Inside a keyboard, the spare part of its cable has to be stowed tidily, and a tug on the cable must not reach the circuit board. Positions: height above the floor's upper face, x from the centre plane, distance forwards from the keyboard's rear lower edge.

- About 1.4 m of round cable, 6 mm thick, which may not bend tighter than a 30 mm radius.
- It leaves by a slot 260 x 22 mm in the rear wall, centred 19 mm up. The wall leans forwards; its inner face is about 8 mm forwards at a height of 35 mm.
- The floor has three 4.5 mm holes, 91 mm forwards, at x = 0 and ±130. Screws come from below.
- A circuit board passes overhead, its underside 54 mm up at 78 mm forwards. Leave 15 mm below it for its components.
- The cable is clamped by an M12 gland.
- Yearly number: 3,000.

The cable's bend sets the depth. A loop on a 30 mm radius is 60 + 6 = 66 mm across, so the upright web stands 78 mm forwards and leaves about 70 mm to the rear wall.

The section is a plain Z of 1.52 mm steel DC01, 320 mm long, laser cut, folded and zinc plated. A 22 mm foot points forwards, out of the coil's way, with holes for three pressed M4 nuts. The roof reaches 65 mm back from the web. Its underside is 33.6 mm up, enough for five layers of cable, and its top leaves 19 mm to the board. The gap between the roof's edge and the rear wall is under 5 mm, so a 6 mm cable cannot climb out there.

A 12.5 mm hole in the web at x = 142, 17 mm up, takes the gland. A pull on the cable ends there, in the web and the floor screws.

The model, in OpenSCAD:

```openscad
// Cable channel.
//
// z = 0 is 14.9 mm below the floor's upper face. y = 0 is 74 mm forwards of the
// keyboard's rear lower edge, and y grows backwards.

$fn = 96;

foot_h = 13;
alu_t = 1.9;
steel_t = 1.52;
clinch_hole = 5.4;
channel_l = 320;
channel_ys = [-26, -4, 61];
channel_top = 50;
channel_holes = [for (x = [-130, 0, 130]) [x, -17]];
gland_x = 142;
gland_z = 32;
floor_z = foot_h + alu_t;

toe = channel_ys[0];
web = channel_ys[1];
rear = channel_ys[2];

// centres of the bends, in y and z
lower_bend = [web - steel_t, floor_z + 2 * steel_t];
upper_bend = [web + 2 * steel_t, channel_top - 2 * steel_t];

// Points of an arc about c, from angle a to angle b.
function arc(c, r, a, b, n = $fn / 4) =
    [for (i = [0:n]) let (t = a + (b - a) * i / n) c + r * [cos(t), sin(t)]];

module channel() {
    rotate([90, 0, 90])
        linear_extrude(channel_l, center = true)
            polygon(concat(
                [[toe, floor_z]],
                arc(lower_bend, 2 * steel_t, -90, 0),
                arc(upper_bend, steel_t, 180, 90),
                [[rear, channel_top - steel_t], [rear, channel_top]],
                arc(upper_bend, 2 * steel_t, 90, 180),
                arc(lower_bend, steel_t, 0, -90),
                [[toe, floor_z + steel_t]]
            ));
}

module clinch_holes() {
    for (p = channel_holes)
        translate([p[0], p[1], floor_z])
            cylinder(d = clinch_hole, h = 6, center = true);
}

module gland_hole() {
    translate([gland_x, web, gland_z])
        rotate([90, 0, 0])
            cylinder(d = 12.5, h = 6, center = true);
}

difference() {
    channel();
    clinch_holes();
    gland_hole();
}
```
